Return springs fold our motorcycle centre stand, and each stand needs one anchor for its spring: 20,000 a year. The datum is on the right leg's centre line, 161 mm below the pivot. The leg is a straight 22 mm steel tube here.

The spring is of 2.5 mm wire and 16 mm outside diameter. Its end loop must sit 16 mm outboard of the leg's centre line and 21 mm rearward of it, so that the coil clears the leg. It pulls along the leg toward the pivot with up to 250 N, and swings with the stand. The loop must not jump off when the stand bangs against its stops, and the rider must be able to hook it on by hand. Wet, salt and a bright finish apply.

One bent strip can reach the loop's position: S355, 3 mm thick and 15 mm wide, made in a progressive die. It leaves the leg 30 degrees rearward of straight outboard. After a 3.5 mm flat it bends by 60 degrees, at 6 mm inside radius, so that the finger points straight to the rear.

The notch is 4.5 mm wide for the 2.5 mm wire, and 4 mm deep. It opens toward the foot, so the pull toward the pivot seats the loop at its bottom. At least 8 mm of metal stays behind it. The finger narrows to its tip and has round corners, which makes hooking on easier.

At the leg, the pull gives 3.4 N·m of bending, or 30 MPa, and 2.5 N·m of twist, about 60 MPa of shear. The short flat leaves little room for the weld, which is the price of a compact hook.

The part in FreeCAD (millimetres):

```python
"""Spring hook. Origin on the inner face where the bend starts; x toward the foot, y away from the leg."""

import FreeCAD as App
import Part
from FreeCAD import Vector

LUG = 3  # thickness of the strip, which stands free and takes knocks
HOOK_R = 6  # inside radius of hook
HOOK_RISE = 30
HOOK_BASE = 3.5
HOOK_W, HOOK_TOP_W, HOOK_H = 15, 10, 16
NOTCH_AT, NOTCH_W, NOTCH_DEPTH = 7, 4.5, 4  # faces the foot, against the spring's pull

FINGER = [(HOOK_W / 2, 0, 0),
          (HOOK_W / 2, NOTCH_AT - NOTCH_W / 2, 1.5), (HOOK_W / 2 - NOTCH_DEPTH, NOTCH_AT - NOTCH_W / 2, 2),
          (HOOK_W / 2 - NOTCH_DEPTH, NOTCH_AT + NOTCH_W / 2, 2), (HOOK_W / 2, NOTCH_AT + NOTCH_W / 2, 1.5),
          (HOOK_W / 2, HOOK_H, 3), (HOOK_W / 2 - HOOK_TOP_W, HOOK_H, 3), (-HOOK_W / 2, 0, 0)]

angle = 90 - HOOK_RISE
axis_point, axis = Vector(0, 0, HOOK_R), Vector(1, 0, 0)

# The flat finger, with its corners rounded, then turned up about the bend's axis
points = [Vector(x, y, 0) for x, y, _ in FINGER]
finger = Part.Face(Part.makePolygon(points + points[:1])).extrude(Vector(0, 0, -LUG))
for x, y, r in FINGER:
    if r:
        corner = Vector(x, y, -LUG / 2)
        finger = finger.makeFillet(r, [e for e in finger.Edges if (e.CenterOfMass - corner).Length < 1e-4])
finger.rotate(axis_point, axis, angle)

section = [Vector(-HOOK_W / 2, 0, -LUG), Vector(HOOK_W / 2, 0, -LUG),
           Vector(HOOK_W / 2, 0, 0), Vector(-HOOK_W / 2, 0, 0)]
bend = Part.Face(Part.makePolygon(section + section[:1])).revolve(axis_point, axis, angle)

base = Part.makeBox(HOOK_W, HOOK_BASE, LUG, Vector(-HOOK_W / 2, -HOOK_BASE, -LUG))
hook = base.fuse(bend.fuse(finger)).removeSplitter()

result = hook
Part.show(result)
```
